Twelve of these make the winding of a 48 V servomotor, four in series in each phase; 36,000 a year.

- It sits on a single tooth, wound before the ring is closed. The tooth is 4.4 mm wide with 0.125 mm film on each side, and 25 mm long.
- Along the tooth it has 7.1 mm, from radius 17.4 to 24.5 mm. Sideways, the neighbour's half begins on a plane at 15 degrees from the tooth's middle.
- Each end of the tooth has a plastic saddle, half round at 2.325 mm radius, between two cheeks that face the coil at 17.4 and 24.5 mm. The inner cheek is 4.4 mm wide and 3 mm high; beside it a lead may come in as far as the potting's bore, at radius 16.65 mm.
- Each turn links 0.157 mWb, at 1,571 rad/s electrical. A phase has 27.7 V at the crest, which must also cover resistance and inductance.
- Current: 8.2 A rms continuous, 21.5 A for short peaks. The winding is potted.
- Both ends are soldered into a 1.6 mm circuit board whose near face is 8.5 mm behind the tooth.

I want as much copper as the wedge-shaped space holds, at a turn count that the voltage allows. Nineteen turns a coil make 76 a phase: 76 x 0.157 mWb x 1,571 = 18.7 V, which leaves 9 V for resistance and inductance.

Enamelled wire of 0.95 mm copper lies at a pitch of 1.01 mm, so seven turns take 7.07 of the 7.1 mm. The next layers lie in the grooves of the one below and shorten as the wedge narrows toward the bore: 7, 6, 5 and 1. The wire carries 8.2 / 0.709 = 11.6 A/mm², which relies on the potting to carry the heat off.

The winding starts at the inner end and finishes near the yoke. All steps from turn to turn lie at the rear, where both leads leave. The first lead bows toward the bore, round the second layer. Both end 10.9 mm behind the tooth, 0.8 mm beyond the board, for soldering.

The part in FreeCAD (millimetres):

```python
"""Coil."""

import math
import FreeCAD as App
import Part
from FreeCAD import Vector

SHEET_T = 0.5
SHEETS = 50
STACK = SHEETS * SHEET_T
TOOTH_W = 4.4
SLOT_BOTTOM = 24.6
LINER_T = 0.125
WIRE_D = 0.98  # over the enamel, grade 1
WIRE_PITCH = 1.01  # of the thickest wire that the grade allows
LAYER_TURNS = (7, 6, 5, 1)  # each layer lies in the grooves of the one below
LAYER_R = [TOOTH_W / 2 + LINER_T + WIRE_PITCH * (0.5 + layer * math.sqrt(3) / 2) for layer in range(len(LAYER_TURNS))]
PLACES = [[SLOT_BOTTOM - LINER_T - WIRE_PITCH * (k + 0.5 + layer % 2 / 2) for k in range(turns)] for layer, turns in enumerate(LAYER_TURNS)]  # from the yoke inward
CROSSOVERS = {(0, 0): 0, (0, 1): 0.9, (1, 1): 1.1, (1, 2): 2.1, (2, 2): 1.3, (2, 3): 2.1}  # from layer to layer: how far the wire stands off the rear end
COIL_LEAD = 10.9
LEAD_BOW = (3.1, 2, 30)  # the first lead bows round the second layer: height, radius, angle
COIL_START = (PLACES[0][-1], LAYER_R[0])


def coil_turns():
    """Each turn as (place along the tooth, radius, how far its way to the next turn stands off the rear end, or None for the last)."""
    turns = [(layer, x) for layer, places in enumerate(PLACES) for x in (places if layer % 2 else places[::-1])]
    lifts = [CROSSOVERS[a[0], b[0]] for a, b in zip(turns, turns[1:])]
    return [(x, LAYER_R[layer], lift) for (layer, x), lift in zip(turns, lifts + [None])]


def bow_step(angle):
    """How far an arc of the bow goes from its upright end: across, along."""
    return LEAD_BOW[1] * (1 - math.cos(math.radians(angle))), LEAD_BOW[1] * math.sin(math.radians(angle))


BOW_STEP = bow_step(LEAD_BOW[2])  # a quarter of the bow: across, along


def line(a, b):
    return Part.LineSegment(a, b).toShape()


def arc(a, b, c):
    return Part.Arc(a, b, c).toShape()


def make_coil():
    """Round one tooth, with both leads at the rear. X runs along the tooth from the motor's axis, Z to the rear from the tooth's front end."""
    (x, r), (across, along) = COIL_START, BOW_STEP
    bow = [Vector(x - (2 - abs(k)) * across, r, STACK + LEAD_BOW[0] - k * along) for k in range(-2, 3)]
    mid_across, mid_along = bow_step(LEAD_BOW[2] / 2)
    turns, top = coil_turns(), bow[-1].z
    lead_end = Vector(x, r, STACK + COIL_LEAD)
    path = [
        line(lead_end, bow[0]),
        arc(bow[0], bow[0] + Vector(-mid_across, 0, -mid_along), bow[1]),
        arc(bow[1], bow[2], bow[3]),
        arc(bow[3], bow[4] + Vector(-mid_across, 0, mid_along), bow[4]),
    ]
    for k, (x, r, lift) in enumerate(turns):
        path.append(line(Vector(x, r, top), Vector(x, r, 0)))
        path.append(arc(Vector(x, r, 0), Vector(x, 0, -r), Vector(x, -r, 0)))
        top = STACK + (COIL_LEAD if lift is None else lift)
        path.append(line(Vector(x, -r, 0), Vector(x, -r, top)))
        if lift is not None:
            start, end = Vector(x, -r, top), Vector(turns[k + 1][0], turns[k + 1][1], top)
            middle = (start + end) * 0.5 + Vector(0, 0, (end - start).Length / 2)
            path.append(arc(start, middle, end))
    profile = Part.Wire([Part.Circle(lead_end, Vector(0, 0, 1), WIRE_D / 2).toShape()])
    return Part.Wire(path).makePipeShell([profile], True, False)


result = make_coil()
Part.show(result)
```
